Design the lower bearing for one gear shaft of a miniature servo. The shaft passes through an aluminium deck only 0.7 mm thick, with the motor's flat end face directly against the far side. The deck has a 2.0 mm through hole and a flat floor round it, 7 mm across.

With that floor as zero, a gear's lower face runs on the bearing at +0.2 mm, and the motor's face is at -0.7 mm. The journal is 1.194 mm in diameter, reaches down to -0.6 mm and has a 0.2 mm chamfer at its end. It turns at up to 1,400 rpm and presses sideways with about 32 N at the servo's peak torque. The gear idles on the journal and turns at up to 14,400 rpm; its teeth are straight, so it hardly presses on the running face. The bearing must not creep down onto the motor. Grease is applied once. Yearly need: 3,000.

With the motor right behind the deck, there is no room for a ledge under the bush. A flange on the gear side stops it instead: 2.6 mm across and 0.2 mm thick, so its top is also the running face at the height asked for.

The whole bush is 0.85 mm long and ends 0.05 mm short of the motor. The journal bears on 0.6 mm of it after its end chamfer, so the pressure is 32 / (1.2 x 0.6) = 44 MPa at the peak. Phosphor bronze suits that with grease.

It is turned from bar and reamed. The body is 2.015 mm for a press fit in the 2.0 mm hole, with a 0.1 mm chamfer at the leading end. The bore is 1.2 mm once pressed and sized, which gives the journal 0.006 mm of play.

CAD program (CadQuery, mm):

```python
"""Deck bush. It sits over the motor, where the deck is too thin for a ledge, so its flange stops it.

Z = 0 is its end toward the motor, 0.65 mm below the deck's floor, which is the brief's zero."""

import cadquery as cq

PRESS = 0.015
DECK_BUSH_BORE = 1.2
DECK_BUSH_D = 2
DECK_BUSH_LENGTH = 0.85
FLANGE_D = 2.6
FLANGE_T = 0.2
BUSH_CHAMFER = 0.1

bush = (
    cq.Workplane("XY")
    .circle((DECK_BUSH_D + PRESS) / 2)
    .extrude(DECK_BUSH_LENGTH)
    .faces("<Z")
    .edges()
    .chamfer(BUSH_CHAMFER)
    .faces(">Z")
    .workplane()
    .circle(FLANGE_D / 2)
    .extrude(-FLANGE_T)
    .faces(">Z")
    .workplane()
    .hole(DECK_BUSH_BORE)
)

result = bush
```
